This part joins the motors, boards and battery holder of a 68 g camera quadcopter. Datum: centre of its top face, X right, Y forward.

- Four motors stand on top, 42.5 mm from the centre, at 45, 135, 225 and 315 degrees. Each has three M1.4 threads on a 6.6 mm circle, one pointing outward, in a foot 2 mm thick and 9.4 mm across. Windings start 0.5 mm above the foot. The screws are 4 mm long, with 2.5 mm heads.
- Each shaft end, with a 2.6 mm clip, reaches 1.2 mm below the top face.
- Four M2 screws enter from below at (±18.0, 0) and (0, ±18.0). They must stand firm before the boards go on.
- The battery holder's top, 1 mm thick and 10 mm from front to back, lies flat under the middle of the part, held by the screws at (±18.0, 0).
- A USB socket, 8.9 x 3.2 mm, passes down at (0, -12.7), and two 2.1 mm wires beside it, from (-6.3, -11.1) and (-8.6, -8.8).
- Motor wires wrap round the part and must not chafe.
- Landing load: 20 N upward at any one motor.
- 200 a year, as light as the load allows.

The 4 mm motor screws set the thickness. With 2 mm of thread in the foot, 2 mm is left for the plate, and anything thinner lets the tips rise towards the windings.

In 2 mm sheet an arm 4.2 mm wide sees about 117 MPa under the 20 N, so I choose 7075-T6, which yields at roughly four times that. It also takes an M2 thread, five pitches deep, so the board screws stand by themselves.

The plate is drilled, tapped and routed in one flat piece, tumbled to round the edges under the wires, and anodised. Each arm flares at 11 mm radius into the bosses of the board screws. The pads are 12 mm across, with a 3 mm hole that clears the shaft clip.

The rear window, 20.4 x 9.9 mm, passes the socket and wires. Its twin in front saves about 1 g. Between a window's outer corners and the edge the metal narrows to 1.15 mm, which is the place to inspect after a crash.

CAD program (CadQuery, mm):

```python
"""Frame plate."""

import math
import cadquery as cq

WHEELBASE, PLATE_T = 85, 2
PAD_D, PAD_FLANK, PAD_CORNER_R, PAD_HOLE_D = 12, 77, 3, 3  # flank: degrees from the arm to the pad's corner
ARM_W, NECK_AT, NECK_R, FLARE_R = 4.2, 36.2, 2, 11
STACK_PITCH = 25.5
STACK_THREAD = 2
NOSE_R = 3
WINDOW_W, WINDOW_FROM, WINDOW_TO = 20.4, 6.6, 16.5  # the cross member between the windows is solid
WINDOW_INNER_R, WINDOW_OUTER_R, BOSS_R, BOSS_BLEND_R = 2, 4.5, 2.8, 1.5
MOTOR_PCD, MOTOR_HOLE_D = 6.6, 1.5  # the three-hole pattern of 08xx to 11xx motors
ARM_L, STACK_R = WHEELBASE / 2, STACK_PITCH / math.sqrt(2)
ARM_ANGLES = (45, 135, 225, 315)


def turned(x, y, degrees):
    a = math.radians(degrees)
    return (x * math.cos(a) - y * math.sin(a), x * math.sin(a) + y * math.cos(a))


def centre_outline():
    """The plate without its pads: four arms that flare into the noses of the stack screws."""
    off, reach, half = ARM_W / 2 + FLARE_R, NOSE_R + FLARE_R, STACK_PITCH / 2
    flare_x = half + math.sqrt(reach**2 - (off - half) ** 2)
    touch_x = half + (flare_x - half) * NOSE_R / reach
    touch_y = half + (off - half) * NOSE_R / reach
    outline = cq.Workplane("XY").moveTo(*turned(NECK_AT, -ARM_W / 2, ARM_ANGLES[0]))
    for angle in ARM_ANGLES:
        following = angle + 90
        outline = (
            outline.lineTo(*turned(NECK_AT, ARM_W / 2, angle))
            .lineTo(*turned(flare_x, ARM_W / 2, angle))
            .tangentArcPoint(turned(touch_x, touch_y, angle), relative=False)
            .tangentArcPoint(turned(touch_x, -touch_y, following), relative=False)
            .tangentArcPoint(turned(flare_x, -ARM_W / 2, following), relative=False)
            .lineTo(*turned(NECK_AT, -ARM_W / 2, following))
        )
    return outline.close()


corner_x, corner_y = turned(PAD_D / 2, 0, 180 - PAD_FLANK)
corner_x += ARM_L
pad = (
    cq.Workplane("XY")
    .moveTo(corner_x, -corner_y)
    .lineTo(NECK_AT, -ARM_W / 2)
    .lineTo(NECK_AT, ARM_W / 2)
    .lineTo(corner_x, corner_y)
    .threePointArc((ARM_L + PAD_D / 2, 0), (corner_x, -corner_y))
    .close()
    .extrude(-PLATE_T)
    .edges("|Z")
    .edges(">X")
    .fillet(PAD_CORNER_R)
    .faces(">Z")
    .workplane(origin=(ARM_L, 0, 0))
    .hole(PAD_HOLE_D)
    .polarArray(MOTOR_PCD / 2, 0, 360, 3)
    .hole(MOTOR_HOLE_D)
)

boss = cq.Workplane("XY").center(0, STACK_R).circle(BOSS_R).extrude(-PLATE_T)
window = (
    cq.Workplane("XY")
    .center(0, (WINDOW_FROM + WINDOW_TO) / 2)
    .rect(WINDOW_W, WINDOW_TO - WINDOW_FROM)
    .extrude(-PLATE_T)
    .edges("|Z and >Y")
    .fillet(WINDOW_OUTER_R)
    .edges("|Z and <Y")
    .fillet(WINDOW_INNER_R)
    .cut(boss)
    .edges("|Z")
    .edges(cq.selectors.BoxSelector((-BOSS_R, WINDOW_TO - 0.01, -PLATE_T), (BOSS_R, WINDOW_TO + 0.01, 0)))
    .fillet(BOSS_BLEND_R)
)

plate = centre_outline().extrude(-PLATE_T)
for angle in ARM_ANGLES:
    plate = plate.union(pad.rotate((0, 0, 0), (0, 0, 1), angle))
plate = (
    plate.edges("|Z")
    .filter(lambda e: abs(math.hypot(e.Center().x, e.Center().y) - math.hypot(NECK_AT, ARM_W / 2)) < 0.01)
    .fillet(NECK_R)
    .cut(window)
    .cut(window.rotate((0, 0, 0), (0, 0, 1), 180))
    .faces(">Z")
    .workplane(origin=(0, 0, 0))
    .polarArray(STACK_R, 0, 360, 4)
    .hole(STACK_THREAD)
)

result = plate
```
